- Job: upper deck of a six-rotor drone's hub. It ties six arm clamps and four landing legs together.
- Datum: hub centre; arms at 0, 60 … 300 degrees from x.
- Each arm clamp: four M4 bolts pass through, 135 and 171 mm out, 28 mm to either side. Two 7 mm bolt heads stand up at 153 mm out, 28 mm aside, and a screw head at 153 mm on the arm's line.
- Each leg socket: three M4 at (136.3, 80), (121.3, 72) and (121.3, 88), mirrored to four quadrants.
- From above, M3 screws hold a canopy at (±49, ±168) and (±143, ±55), and an electronics plate at 113 mm radius, 30 degrees off each arm.
- Fitters reach plugs below it, out to 96 mm from the centre.
- Load: 185 N m from each arm, shared with a lower plate 54.5 mm away, centre to centre.
- Room: a shell wall 2 mm inside the polygon (194, 32), (164, 58), (160, 131.6), (52, 194), mirrored.
- 500 a year.

The arm's moment reaches me as a force in the plate's own plane: 185 N m / 54.5 mm = 3.4 kN. Flat sheet carries that well, so I need no ribs or folds. In 2.5 mm 6061-T6, four M4 bolts bear on the holes with 3,400 / (4 × 4 × 2.5) = 85 MPa, even if friction carries nothing.

The outline follows the shell, 7 mm inside the polygon, which leaves about 5 mm to the wall. A 210 mm opening lets hands and plugs through and still leaves 8 mm to the centres of the electronics plate's screws.

The clamps' bolt heads stand in 9 mm holes, so the plate lies flat on the clamps. Round each middle screw I cut a 36 mm hole; the six save about 40 g.

The blank is laser-cut. The fourteen M3 threads are drilled and tapped in a jig, with five turns each in the sheet. It is then anodised.

The part in CadQuery (millimetres):

```python
"""Upper plate. x and y count from the hub's centre, z from the plate's underside, 26 mm above the arm axes."""

import math
import cadquery as cq

ARMS = 6
ARM_Z = 630  # arm axes over the floor; PLATE_Z counts from here
CLEAR = {3: 3.4, 4: 4.5, 5: 5.5}
HUB_QUARTER = [(194, 32), (164, 58), (160, 131.6), (52, 194)]
PLATE_T, PLATE_Z, PLATE_INSET = 2.5, 26, 7
CLAMP_IN = 127
CLAMP_L = 52
CLAMP_BOLT_Y = 28
CLAMP_BOLTS = [(x, y * CLAMP_BOLT_Y) for x in (8, CLAMP_L - 8) for y in (-1, 1)]  # through both plates
CLAMP_KEY = (CLAMP_L / 2, 0)  # a screw, set to 0.6 N m, keeps the lower half in place on its plate, and one in the upper half keys the tube
CLAMP_OWN_BOLTS = [(CLAMP_L / 2, y * CLAMP_BOLT_Y) for y in (-1, 1)]  # these hold each arm before the upper plate goes on
CANOPY_SCREWS = [(sx * x, sy * y) for x, y in ((49, 168), (143, 55)) for sx in (-1, 1) for sy in (-1, 1)]
OPENING_R = 105
AVIONICS_SCREW_R = 113
LEG_Y = 80
SPLAY = 20.5
SKID_X = 345
SKID_Z = 18
LEG_TOP = (ARM_Z - PLATE_Z - PLATE_T - SKID_Z) / math.cos(math.radians(SPLAY))
LEG_TOP_X = SKID_X - LEG_TOP * math.sin(math.radians(SPLAY))
SOCKET_SCREWS = [(9.5, 0), (-5.5, 8), (-5.5, -8)]


def sin(angle):
    return math.sin(math.radians(angle))


def cos(angle):
    return math.cos(math.radians(angle))


def polar(r, angle, aside=0):
    return r * cos(angle) - aside * sin(angle), r * sin(angle) + aside * cos(angle)


def mirrored(half):
    """The whole of an outline that is symmetric about its y axis."""
    return half + [(-p[0], *p[1:]) for p in reversed(half) if p[0]]


def hub_plan(inset):
    right = [(x, -y) for x, y in reversed(HUB_QUARTER)] + HUB_QUARTER
    corners = [cq.Vector(*p) for p in mirrored(right)]
    plan = []
    for before, here, after in zip(corners[-1:] + corners, corners, corners[1:] + corners[:1]):
        a, b = (cq.Vector(-e.y, e.x).normalized() for e in (here - before, after - here))
        moved = here + (a + b) * (inset / (1 + a.dot(b)))
        plan.append((moved.x, moved.y))
    return plan


ARM_ANGLES = [360 / ARMS * k for k in range(ARMS)]
ROOT_BOLTS, OWN_BOLTS, ROOT_KEYS = ([polar(CLAMP_IN + x, a, y) for a in ARM_ANGLES for x, y in places] for places in (CLAMP_BOLTS, CLAMP_OWN_BOLTS, [CLAMP_KEY]))
LEG_TOPS = [(sx, sy) for sx in (1, -1) for sy in (-1, 1)]
LEG_SCREWS = [(sx * (LEG_TOP_X + x), sy * LEG_Y + y) for sx, sy in LEG_TOPS for x, y in SOCKET_SCREWS]
AVIONICS_SCREWS = [polar(AVIONICS_SCREW_R, a + 30) for a in ARM_ANGLES]

blank = cq.Workplane("XY").polyline(hub_plan(PLATE_INSET)).close().extrude(PLATE_T).edges("|Z").fillet(5)

result = (
    blank.faces(">Z").workplane(origin=(0, 0, 0))
    .hole(2 * OPENING_R)
    .pushPoints(ROOT_BOLTS + LEG_SCREWS).hole(CLEAR[4])
    .pushPoints(OWN_BOLTS).hole(9)
    .pushPoints(ROOT_KEYS).hole(36)  # saves weight
    .pushPoints(CANOPY_SCREWS + AVIONICS_SCREWS).hole(3)  # threads are plain, at their major diameter
)
```
